An electronics box of about 25 kg, 600 mm wide, 380 high and 210 deep, has to be held upright on the front edge of a steel carriage that starts and stops at 1 m/s². Measure across from the box's middle and up from the carriage floor: the box's centre is 209 mm up, and its back has M8 clearance holes at ±230 mm, 59 and 309 mm up. A cable port of 96 mm goes through at +130 mm, 169 mm up. Six pressed nuts, 8.7 mm across, stand 2 mm proud of the box's back at −205 and −35 mm, 129, 209 and 289 mm up. A drum wall stands 20 mm behind the box's back. Build rate: ten a year.

With 20 mm behind the box, there is no room for a frame or a bent bracket, so I use one flat plate that stands on its lower edge and is welded to the floor. It is 15 mm S235, which leaves 5 mm to the drum. The box's weight, 105 mm out, gives 26 Nm at the foot, and a stop at 1 m/s² adds 5 Nm, as the box's centre is 209 mm up. That is only 31 Nm, about 1.5 MPa over the 540 mm width. What the thickness buys is thread: the four M8 screws go straight into the plate, with no nuts to reach behind it.

The plate is 540 mm wide and 334 high, enough to surround all four screws, and all but its lowest 19 mm hides behind the box. The port is cut at 96 mm, in line with the box's own. Six holes of 15 mm make room for the pressed nuts, so that the box lies flat. It is laser-cut, tapped, and painted after welding.

CAD program (CadQuery, mm):

```python
"""Box plate. The origin lies level with the box's centre, 209 above the carriage floor; x runs across, to the right as seen from the front, y up, and z from the drum's side to the box's back."""

import cadquery as cq


def grid(xs, ys):
    return tuple((x, y) for x in xs for y in ys)


def both(size):
    return -size, size


def shifted(points, x, y):
    return tuple((u + x, v + y) for u, v in points)


SLEEPER = (200, 1760, 20)
GROUT_T = 10
SLEEPER_TOP = GROUT_T + SLEEPER[2]
BEAM_H = 350
BEAM_TOP = SLEEPER_TOP + BEAM_H
PAD_T = 24
PAD_TOP = BEAM_TOP + PAD_T
GUIDE_H = 70
WELD_STOCK = 3
SLED_Z = PAD_TOP + GUIDE_H
SLED_T = 40 - WELD_STOCK
SLED_TOP = SLED_Z + SLED_T
PLATE = 15
CABLE_PORT_D, DRUM_PORT_Z = 96, 680  # cable ways, front and rear
FRONT_BOX_AT = (740, -130, 720)
FRONT_BOX_BOLT_D = 8
FRONT_BOX_BOLTS = grid(both(230), (-150, 100))
FRONT_BOX_PORT = (-FRONT_BOX_AT[1], DRUM_PORT_Z - FRONT_BOX_AT[2])
DEVICES = {"Encoder interface": (150, 50, 110)}
INTERFACE_AT = grid([-120], (-80, 0, 80))


def device_bolts(name):
    return grid(both(DEVICES[name][0] / 2 + 10), [0])


bottom = SLED_TOP - FRONT_BOX_AT[2]

plate = (
    cq.Workplane("XY")
    .box(2 * 270, 125 - bottom, PLATE, centered=(True, False, False))
    .translate((0, bottom, 0))
    .pushPoints([FRONT_BOX_PORT])
    .circle(CABLE_PORT_D / 2)
    .cutBlind(PLATE)
    .pushPoints(FRONT_BOX_BOLTS)
    .circle(FRONT_BOX_BOLT_D / 2)
    .cutBlind(PLATE)
    .pushPoints([point for at in INTERFACE_AT for point in shifted(device_bolts("Encoder interface"), *at)])
    .circle(PLATE / 2)
    .cutBlind(PLATE)  # room for the clinch nuts
)

result = plate
```
